One crank, please, for the tail flap of a towed underwater vehicle. It turns an actuator's motion into the push of a rod, and it must also end the swing against two fixed posts.

Datum: the shaft's axis, with the arm in its middle position. The shaft ends in a stainless square, 11.94 mm across flats and 11.5 mm long beyond its shoulder, with an M6 thread in the end for a screw and an 18 mm washer. The rod's eye takes an M10 screw on a 70 mm radius.

The posts are 20 mm across, 44 mm from the axis, and reach 12 mm past the shoulder. Counted from the line opposite the arm, one stands at 84.8° and the other at 82.1° the other way. Contact must come after 60.6° of turn toward the first and 58.0° toward the second.

Peak torque is 40 N m, in seawater.

Wet, loaded both ways and next to a stainless shaft: 316, laser-cut from 12 mm plate. At 12 mm the plate stands 0.5 mm proud of the shaft's end, so the washer clamps the crank and not the shaft.

The 12 mm square is broached and held close, since play here reaches the flap. The hub's radius is 15 mm, which leaves 6.5 mm outside the square's corners. The arm tapers to an 11 mm radius round the M10 thread.

The stops are met by a tail opposite the arm. At contact the post is 84.8 − 60.6 = 24.2° from the tail's line, so its centre is 44 × sin 24.2° = 18 mm off. Less the post's 10 mm, the tail's half width is 8 mm. The other side gives the same.

Contact is 40 mm out, so 40 N m presses with 1 kN. Where the tail leaves the hub, that is 27 N m on 16 × 12 mm, or 53 MPa.

The part in OpenSCAD (millimetres):

```openscad
// Flap crank. Its tail swings between the two stop posts.

$fn = 96;

STAY_BOLT = 10;
FLAP_CRANK_R = 70;
STOP_R = 44;
STOP_ARM = 8;
SQUARE = 12;
CRANK_T = 12;
CRANK_HUB = 15;
CRANK_TIP = 11;
eps = 1;

// Two round ends and their tangents.
module strap(a, radius_a, b, radius_b) {
    hull() {
        translate(a) circle(radius_a);
        translate(b) circle(radius_b);
    }
}

difference() {
    linear_extrude(CRANK_T, center = true) {
        strap([0, 0], CRANK_HUB, [FLAP_CRANK_R, 0], CRANK_TIP);
        strap([0, 0], STOP_ARM, [-STOP_R, 0], STOP_ARM);
    }
    cube([SQUARE, SQUARE, CRANK_T + 2 * eps], center = true);
    translate([FLAP_CRANK_R, 0, 0])
        cylinder(d = STAY_BOLT, h = CRANK_T + 2 * eps, center = true);
}
```
